- The spring that senses pressure in a class 1.0 gauge: its free end must move about 3 mm from 0 to 25 bar and return.
- Pressure: peaks of 29 bar; design for 32.5. Medium: water, compressed air or nitrogen.
- Positions from the pointer's axis, seen from behind, x right and y up:
  - fixed end at (6.7, -39.9), leaving its 316L socket to the right, 18 degrees above level
  - free end at (-39.6, -8.1), pointing down, 3 degrees to the right
- The socket's pocket is 14.06 mm along the axis, 2.66 mm across and 3 mm deep, with 1.25 mm corners. The tip piece's seat has the same outline. Both joints must be pressure-tight.
- Room: a 98 mm bore; 20 mm ahead of the pocket's middle and 9.9 mm behind it.
- The linkage can correct 20% of scatter in travel.
- -40 to +60 °C. 40,000 a year.

Pressure rounds a flattened tube, and a bent one then uncurls. The part is therefore a flat oval, 14 × 2.6 mm to suit pocket and seat, bent over a former.

- **Path:** a 40 mm radius through 255 degrees joins the two ends the long way round. I estimate 3.35 degrees of uncurling at 25 bar. The tip lies 51.7 mm from the arc's centroid, so it moves 51.7 × 0.0585 = 3.0 mm.
- **Wall and material:** with a 0.8 mm wall I estimate 470 MPa in the arc at 32.5 bar, to be tested. A wall 0.04 mm thinner raises that to 470 / 0.95² = 521 MPa. That calls for quarter-hard 316L with a yield of 530 MPa or more, which also welds to the socket.
- **Tolerance:** stiffness follows the cube of the wall, so 0.04 mm changes it by 1.05³, about 16%. The linkage can correct that.
- **Straight ends:** 6 mm each. At the socket, 3 mm sits in the pocket and 3 mm stands free, which keeps the weld's soft zone out of the highly stressed arc. The soft ends still yield at the design pressure: 210 MPa at 25 bar becomes 210 × 1.3 = 273 MPa at 32.5, and annealed 316L can yield from about 200. In service they would take a small set and shift the zero. Every welded tube is therefore loaded once to 32.5 bar, with its tip free, before the linkage is fitted, so that the set comes first. Later pressures up to 32.5 bar swing the stress by 273 MPa, or by 273 / 0.95² = 302 MPa where the wall is 0.04 mm thinner. Both are less than twice the yield (400 MPa), so the ends should set no further. Test that the zero then holds.

CAD program (CadQuery, mm):

```python
"""Bourdon tube."""

import math

import cadquery as cq

# Quarter-hard 316L, yield 530 MPa or more; each welded tube is loaded once to 32.5 bar before the linkage is fitted
TUBE_R, TUBE_START, TUBE_ARC, TUBE_LEAD = 40, -72, 255, 6
TUBE_W, TUBE_DEPTH, TUBE_WALL, TUBE_EDGE_R = 14, 2.6, 0.8, 1.25  # at full scale 360 MPa in the arc, 210 at the soft welded ends


def polar(radius, angle, ahead=0):
    """The point at a radius and angle, moved ahead along the tangent."""
    a = math.radians(angle)
    return (
        radius * math.cos(a) - ahead * math.sin(a),
        radius * math.sin(a) + ahead * math.cos(a),
    )


TUBE_END = TUBE_START + TUBE_ARC

path = (
    cq.Workplane("XY")
    .moveTo(*polar(TUBE_R, TUBE_START, -TUBE_LEAD))
    .lineTo(*polar(TUBE_R, TUBE_START))
    .threePointArc(polar(TUBE_R, TUBE_START + TUBE_ARC / 2), polar(TUBE_R, TUBE_END))
    .lineTo(*polar(TUBE_R, TUBE_END, TUBE_LEAD))
    .wire()
)
section = cq.Plane(
    origin=(*polar(TUBE_R, TUBE_START, -TUBE_LEAD), 0),
    xDir=(0, 0, 1),
    normal=(*polar(0, TUBE_START, 1), 0),
)


def flat_bar(edge_r):
    """A bar along the path, rounded by edge_r about the tube's corner centres."""
    return (
        cq.Workplane(section)
        .rect(TUBE_W - 2 * TUBE_EDGE_R, TUBE_DEPTH - 2 * TUBE_EDGE_R)
        .offset2D(edge_r)
        .sweep(path)
    )


tube = flat_bar(TUBE_EDGE_R).cut(flat_bar(TUBE_EDGE_R - TUBE_WALL))

result = tube
```
